At the front of a combat robot, two hinged forks lie on the floor. Each fork turns between two fixed hinge pieces, which must also stop it at both ends of its travel. Design the fixed piece; four a year.

Lengths run along the pin from the hinge's outer end.
- Pin: 6 mm plain shank.
- Base: a 4 mm steel plate, its face 7 mm from the pin's axis, under the piece from 0 to 20.5. The piece is fixed to it for good, at whatever angle suits the stops.
- The fork's own sleeve, 14 mm across, starts at 26.5. From its end a 120° sector reaches back to 21.5.
- The fork turns through 120° in all.
- If the robot's nose rests on both forks against their stops, each hinge piece takes 16 N·m.
- Wet and dirty floors; no lubrication.

The stop can be part of the hinge itself. The fork's sleeve brings a 120° dog, and the fork needs 120° of travel, so 360 − 120 − 120 leaves a 120° dog on this piece. Both end stops come from one shape.

The pin's axis stands 7 mm off the plate, so a 14 mm bar just touches it and can be welded along its side. The bore is 6.5 mm, loose enough to turn with dirt in it.

The piece is 26 mm long. Its last 5 mm are cut back except for the dog, which ends 0.5 mm short of the fork's sleeve. The dogs overlap by 4.5 mm. At a mean radius of 5.1 mm, 16 N·m is 3.1 kN on about 17 mm², or some 185 MPa of pressure on the dog's face. S235 would hold that, but not the bending at the dog's root. The push acts 2.75 mm out from the root, and 2.7 kN of it bends the dog away from the pin: 7.5 N·m on a section modulus of about 21 mm³, or some 360 MPa against a yield of 235 MPa. So the piece must be of 25CrMo4, quenched and tempered, which yields at about 700 MPa in this size. The dog on the fork's sleeve takes the same push and needs the same steel. For welding, the piece is preheated to about 200 °C, and the weld keeps to the first 15 mm, away from the dog.

It is turned and drilled from bar, the dog is milled, and it is zinc plated after welding, then baked at once, since plating can make this steel brittle.

The part in CadQuery (millimetres):

```python
"""Knuckle."""

import math
import cadquery as cq


def sin(a):
    return math.sin(math.radians(a))


def cos(a):
    return math.cos(math.radians(a))


def polar(r, a):
    return (r * cos(a), r * sin(a))


LEAD = 0.5  # lead-in chamfer
DOG = 120
DOG_L = 5
KNUCKLE_D = 14
KNUCKLE_BORE = 6.5
KNUCKLE_L = 26


def ring(bore, outside, z0, z1, lead=LEAD):
    """The section of a sleeve with all four edges broken."""
    a, b = bore / 2, outside / 2
    return [(a + lead, z0), (b - lead, z0), (b, z0 + lead), (b, z1 - lead), (b - lead, z1), (a + lead, z1), (a, z1 - lead), (a, z0 + lead)]


def dog(z):
    """The waste of a knuckle's end from z upward: all but a sector about +x."""
    angles = (DOG / 2, 120, 180, 240, 360 - DOG / 2)
    return (
        cq.Workplane("XY", origin=(0, 0, z))
        .polyline([(0, 0)] + [polar(KNUCKLE_D, a) for a in angles])
        .close()
        .extrude(DOG_L)
    )


knuckle = (
    cq.Workplane("XZ")
    .polyline(ring(KNUCKLE_BORE, KNUCKLE_D, 0, KNUCKLE_L))
    .close()
    .revolve(360, (0, 0, 0), (0, 1, 0))
    .cut(dog(KNUCKLE_L - DOG_L))
)

result = knuckle
```
